- Chamber over a robot vacuum's main roller; it follows the floor and passes dirt rearward.
- Datum: floor under the robot's centre; x left, y rearward, z up, in mm.
- Roller: 38 across from x −85 to 80, axis y −16, z 19; its 25.4 wide end cap enters from below at x −94.
- Gear case: closes the end at x 84; screws at y −40.6 and 8.6, z 11.5.
- Chassis: 5.2 saddles at y −62, z 21, inner faces x ±84. The roller moves 0.8 down, 4.6 up.
- Bottom cover: its inside, 12.4 above the floor, stops the arms' heels; its posts keep the pins in the saddles.
- Suction: bellows collar, 73.3 × 15.3 inside, round a 70 × 12 passage at z 35, ending at y 6 in a plane that leans 20° forward, like the front wall of the dust bin's bay behind it.
- Roller guard: catches 16 above the floor, at x −55 and 52.
- Right wheel motor: 25.7 across as far in as x −91, with smaller parts to −88; lowest axis y −48, z 36.
- Loads: 13 kPa suction, 0.13 N·m at a jam.
- 300,000 a year.

The chamber is a half-round hood of 20.5 mm inner radius, 1.5 mm clear of the roller over most of its length. Its mouth is open, so suction bends the sides inward about the crown. Even the full 0.013 MPa, with no help from the ends, gives 0.013 × (21.5² + 34.5²) / 2 = 10.7 N·mm per mm of length, or 6 × 10.7 / 2² = 16 MPa in a 2 mm wall; ABS yields near 40 MPa. Whether the sides stay off the roller is still open: by the same bound, with a modulus of 2200 MPa, each moves in by 0.013 × 21.5² × (21.5² + 13² + π × 21.5 × 13 / 2) / (2 × 2200 × 2³ / 12) = 2.2 mm at the roller's axis, more than the 1.5 mm there. The ends hold the sides back, but the duct's opening weakens the rear one. The first mouldings must therefore run with the mouth sealed and the fan at full power. If the roller rubs, the hood needs ribs round its outside between x −45 and 40, broken at the duct; 1.2 mm thick, 3 mm high and 15 mm apart, they make the wall three times as stiff. A jam puts only 0.13 / 0.0492 = 2.6 N on each gear case screw.

Two arms reach forward to 5 mm pins, which turn in the saddles. Heels on the arms limit the drop.

The duct is 73.6 × 15.6 mm outside, so the collar grips it, and a bead over its top and ends stops the collar from slipping off.

With the housing raised and the right wheel down, the motor's axis comes within 34 mm of the roller's. The radii add up to 22.5 + 12.9 = 35.4 mm, so they would collide. The right end therefore has a leaning flat, with a 1.5 mm wall that still clears the roller by 0.7 mm.

The mould parts at the open mouth; slides form the duct and the end's screw holes.

The part in FreeCAD (millimetres):

```python
"""Brush housing."""

import FreeCAD as App
import Part
from FreeCAD import Vector
from math import cos, pi, radians, sin, tan

SIDES = (1, -1)  # left, right

WALL, DRAFT = 2, 0.6
SMALL = 2.2  # thread-forming screws
PILOT = {SMALL: 1.7}
HEIGHT = 96.2
CHAMBER_X = 84
BAY_Z = (18.5, 73.2)
RAMP_Y, RAMP_ANGLE = 26, 20  # the bay's front wall leans forward from its foot
INLET_Z = 35
INLET_SIZE = (70, 12)
SPIGOT_WALL = 1.8
DUCT_END = -13
COVER_Z = 10
COVER_T = 2.4
ROLLER = (-16, 19)
HOOD_R, HOOD_X, HOOD_Z = 20.5, (-94, 84), 6
HOOD_FLAT_X, HOOD_FLAT_TURN, HOOD_FLAT_LEAN, HOOD_FLAT_WALL = -79, 150, 12, 1.5  # a flat begins here, looks forward and up, and leans in toward the right end
FLOAT_PIVOT = (-62, 21)
FLOAT_PIN_D = 5
FLOAT_SINK = 1
BRUSH_CASE_SCREWS = [(ROLLER[0] + side * 24.6, 11.5) for side in SIDES]
GUARD_HOOKS, CATCH_Z, CAP_D = (-55, 52), 16, 25.4

INLET_REACH = (INLET_SIZE[0] - INLET_SIZE[1]) / 2
RAMP_CENTRE = Vector(0, RAMP_Y - (INLET_Z - BAY_Z[0]) * tan(radians(RAMP_ANGLE)), INLET_Z)
RAMP_NORMAL = Vector(0, cos(radians(RAMP_ANGLE)), sin(radians(RAMP_ANGLE)))  # points into the bay


def line(a, b):
    return Part.LineSegment(a, b).toShape()


def block(xs, ys, z0, z1):
    """An upright block, narrowing by the draft toward z1."""
    rings = []
    for z, inset in ((z0, 0), (z1, (z1 - z0) * tan(radians(DRAFT)))):
        xa, xb = min(xs) + inset, max(xs) - inset
        ya, yb = min(ys) + inset, max(ys) - inset
        rings.append(Part.makePolygon([Vector(xa, ya, z), Vector(xb, ya, z), Vector(xb, yb, z), Vector(xa, yb, z), Vector(xa, ya, z)]))
    return Part.makeLoft(rings, True, True)


def arch(at, radius, foot, foot_z, x0, x1):
    """A half round on leaning skirts, drawn in (y, z) and extruded along x."""
    y, z = at
    a, b = Vector(x0, y + foot, foot_z), Vector(x0, y + radius, z)
    c, d = Vector(x0, y - radius, z), Vector(x0, y - foot, foot_z)
    arc = Part.Arc(b, Vector(x0, y, z + radius), c).toShape()
    return Part.Face(Part.Wire([line(a, b), arc, line(c, d), line(d, a)])).extrude(Vector(x1 - x0, 0, 0))


def hood(radius, x0, x1):
    """The roller's chamber: a half round on drafted skirts."""
    foot = radius + (ROLLER[1] - HOOD_Z) * tan(radians(DRAFT))
    return arch(ROLLER, radius, foot, HOOD_Z, x0, x1)


def beyond_hood_flat(inset):
    """What lies outside the flat on the hood's right end, or outside its inner face."""
    turn, lean = radians(HOOD_FLAT_TURN), radians(HOOD_FLAT_LEAN)
    normal = Vector(-sin(lean), cos(lean) * cos(turn), cos(lean) * sin(turn))
    origin = Vector(HOOD_FLAT_X, ROLLER[0] + (HOOD_R + WALL) * cos(turn), ROLLER[1] + (HOOD_R + WALL) * sin(turn))
    return Part.makeCylinder(30, 10 + inset, origin - normal * inset, normal)


def duct(grow, y0, y1):
    """The inlet's outline, grown, from y0 and narrowing by the draft toward y1."""
    rings = []
    for y, inset in ((y0, 0), (y1, abs(y1 - y0) * tan(radians(DRAFT)))):
        r = INLET_SIZE[1] / 2 + grow - inset
        a, b = Vector(INLET_REACH, y, INLET_Z - r), Vector(INLET_REACH, y, INLET_Z + r)
        c, d = Vector(-INLET_REACH, y, INLET_Z + r), Vector(-INLET_REACH, y, INLET_Z - r)
        rings.append(Part.Wire([
            Part.Arc(a, Vector(INLET_REACH + r, y, INLET_Z), b).toShape(),
            line(b, c),
            Part.Arc(c, Vector(-INLET_REACH - r, y, INLET_Z), d).toShape(),
            line(d, a),
        ]))
    return Part.makeLoft(rings, True, True)


def ahead_of_ramp(offset):
    slab = Part.makeBox(300, 200, 60, Vector(-150, -100, -60))
    place = App.Placement(RAMP_CENTRE + RAMP_NORMAL * offset, App.Rotation(Vector(1, 0, 0), RAMP_ANGLE - 90))
    return slab.transformed(place.toMatrix())


def sleeve(rings):
    """A ruled body along the duct, through rings (beyond the inlet's outline, offset from the ramp)."""
    lean = radians(RAMP_ANGLE)
    up = Vector(0, -sin(lean), cos(lean))

    def ring(grow, offset):
        r = INLET_SIZE[1] / 2 + grow
        rise = up * (r / cos(lean))
        middle = RAMP_CENTRE + Vector(0, offset / cos(lean), 0)
        left, right = middle + Vector(INLET_REACH, 0, 0), middle - Vector(INLET_REACH, 0, 0)
        return Part.Wire([
            Part.Ellipse(left + rise, left + Vector(r, 0, 0), left).toShape(0, pi),
            line(left - rise, right - rise),
            Part.Ellipse(right + rise, right + Vector(r, 0, 0), right).toShape(pi, 2 * pi),
            line(right + rise, left + rise),
        ])

    return Part.makeLoft([ring(*at) for at in rings], True, True)


def bore(at, diameter, mouth, bottom, lead=0.3):
    """A cored hole along x with a lead-in at its mouth."""
    r = diameter / 2
    hole = Part.makeCylinder(r, mouth - bottom, Vector(bottom, *at), Vector(1, 0, 0))
    return hole.fuse(Part.makeCone(r, r + lead, lead, Vector(mouth - lead, *at), Vector(1, 0, 0)))


(y, z), (x0, x1), outer = ROLLER, HOOD_X, HOOD_R + WALL
py, pz = FLOAT_PIVOT
wide = (-100, 100)

part = hood(outer, x0 - 1, x1).common(block((x0, 200), wide, HOOD_Z, HEIGHT))
part = part.cut(beyond_hood_flat(0))  # clears the right wheel's motor and encoder when that wheel drops and the brush rises

# Duct to the bin, with a bead over its top and ends behind which the bellows' collar grips
part = part.fuse(duct(SPIGOT_WALL + 0.25, y, 25).common(ahead_of_ramp(DUCT_END)))
bead = sleeve([(SPIGOT_WALL - 0.3, DUCT_END - 2.2), (SPIGOT_WALL + 0.4, DUCT_END - 1), (SPIGOT_WALL - 0.3, DUCT_END - 0.1)])
part = part.fuse(bead.common(Part.makeBox(100, 100, HEIGHT - INLET_Z, Vector(-50, -50, INLET_Z))))

# Two arms to the pivots; off the floor, their heels come to rest on the bottom cover
pivot = Vector(-100, py, pz)
sink = App.Rotation(Vector(1, 0, 0), FLOAT_SINK)
heel = [pivot + sink.multVec(Vector(-100, hy, COVER_Z + COVER_T) - pivot) for hy in (y - 36, y - 28.5)]
points = [Vector(-100, *p) for p in [(y - HOOD_R, HOOD_Z), (y - HOOD_R, pz + 6), (py - 3.9, pz + 3.5), (py - 4, pz - 3.5), (py + 5, pz - 3.5)]]
points += [*heel, Vector(-100, y - 25, HOOD_Z)]
arm = Part.Face(Part.makePolygon(points + points[:1])).extrude(Vector(200, 0, 0))
for side in SIDES:
    part = part.fuse(arm.common(block((side * (CHAMBER_X - 3.9), side * (CHAMBER_X - 0.4)), wide, HOOD_Z, HEIGHT)))
    outboard = Vector(side, 0, 0)
    pin = Part.makeCylinder(FLOAT_PIN_D / 2, 5, Vector(side * (CHAMBER_X - 2), py, pz), outboard)
    tip = Part.makeCone(FLOAT_PIN_D / 2, FLOAT_PIN_D / 2 - 0.4, 0.4, Vector(side * (CHAMBER_X + 3), py, pz), outboard)
    part = part.fuse(pin.fuse(tip))

# Ledges for the guard's hooks, and bosses for the gear case
for x in GUARD_HOOKS:
    part = part.fuse(block((x - 6, x + 6), (y - outer - 1.4, y + outer + 1.4), HOOD_Z, CATCH_Z))
for by, bz in BRUSH_CASE_SCREWS:
    boss = arch((by, bz), 2.4, 2.5, HOOD_Z, x1 - 10, x1)
    part = part.fuse(boss.common(block((x1 - 9.5, 200), wide, HOOD_Z, HEIGHT)))
    part = part.cut(bore((by, bz), PILOT[SMALL], x1, x1 - 6))
part = part.removeSplitter()

chamber = hood(HOOD_R, x0, x1 + 1).common(block((x0 + WALL, 200), wide, HOOD_Z, HEIGHT))
part = part.cut(chamber.cut(beyond_hood_flat(HOOD_FLAT_WALL)))
part = part.cut(duct(0, 30, ROLLER[0] + WALL))
part = part.cut(Part.makeBox(2 * INLET_REACH, 18.6, INLET_Z - z, Vector(-INLET_REACH, y, z)))  # blunts the throat's sill
cap_r = CAP_D / 2 + 0.25
part = part.cut(arch(ROLLER, cap_r, cap_r + 0.1, z - CAP_D / 2 - 2 * 0.25, x0 - 1, x0 + 4))

result = part.removeSplitter()
Part.show(result)
```
